Inside a portable therapy machine, a 620 g battery pack stands between a flat floor and a sheet-metal bridge. One of these parts goes under the pack and one on top.

- The pack is 112 × 38 mm in plan and 70 mm high.
- Floor and bridge are 76 mm apart.
- The bridge is 80 mm wide along the pack. Across it, 35.4 mm is flat between two bends.
- The pack must not rattle or slide when the machine is carried or tipped, and its height may vary by 0.5 mm.
- The lower part must stay put while the pack is lowered onto it; the upper one must stay under the bridge.
- No sharp or hard edges against the cells.
- 3,000 a year, for dry rooms up to 40 °C.

The gap is 3 mm above and below the pack. A 4 mm foam pad is squeezed by 1 mm in each, so the two together have 2 mm of squeeze. A pack that is 0.5 mm short still leaves 1.5 mm of it, and the pack stays gripped.

Self-adhesive foam keeps each pad in place during assembly without any other fixing. It is cut from sheet on a steel-rule die, which is cheap and needs no draft or minimum wall.

In plan the pad is 80 × 32 mm. The length uses the full width of the bridge. The 32 mm keeps the pad on the bridge's flat part, clear of the bends, where it would be pinched unevenly. The same piece serves above and below. Corners of 4 mm radius are less likely to peel than square ones.

The part in FreeCAD (millimetres):

```python
"""Battery pad."""

import FreeCAD as App
import Part
from FreeCAD import Vector

PACK_W = 38
PAD_FREE = 4  # the bridge squeezes each pad to 3
BRACKET_TOP_W = 80


def rectangle(w, h, r):
    """A centred rectangle with rounded corners, as a face at z = 0."""
    x, y = w / 2, h / 2
    k = r * (1 - 0.5 ** 0.5)  # from the sharp corner to the middle of the arc, along x and y
    return Part.Face(Part.Wire([
        Part.makeLine(Vector(-x + r, -y, 0), Vector(x - r, -y, 0)),
        Part.Arc(Vector(x - r, -y, 0), Vector(x - k, -y + k, 0), Vector(x, -y + r, 0)).toShape(),
        Part.makeLine(Vector(x, -y + r, 0), Vector(x, y - r, 0)),
        Part.Arc(Vector(x, y - r, 0), Vector(x - k, y - k, 0), Vector(x - r, y, 0)).toShape(),
        Part.makeLine(Vector(x - r, y, 0), Vector(-x + r, y, 0)),
        Part.Arc(Vector(-x + r, y, 0), Vector(-x + k, y - k, 0), Vector(-x, y - r, 0)).toShape(),
        Part.makeLine(Vector(-x, y - r, 0), Vector(-x, -y + r, 0)),
        Part.Arc(Vector(-x, -y + r, 0), Vector(-x + k, -y + k, 0), Vector(-x + r, -y, 0)).toShape(),
    ]))


pad = rectangle(BRACKET_TOP_W, PACK_W - 6, 4).extrude(Vector(0, 0, PAD_FREE))

result = pad
Part.show(result)
```
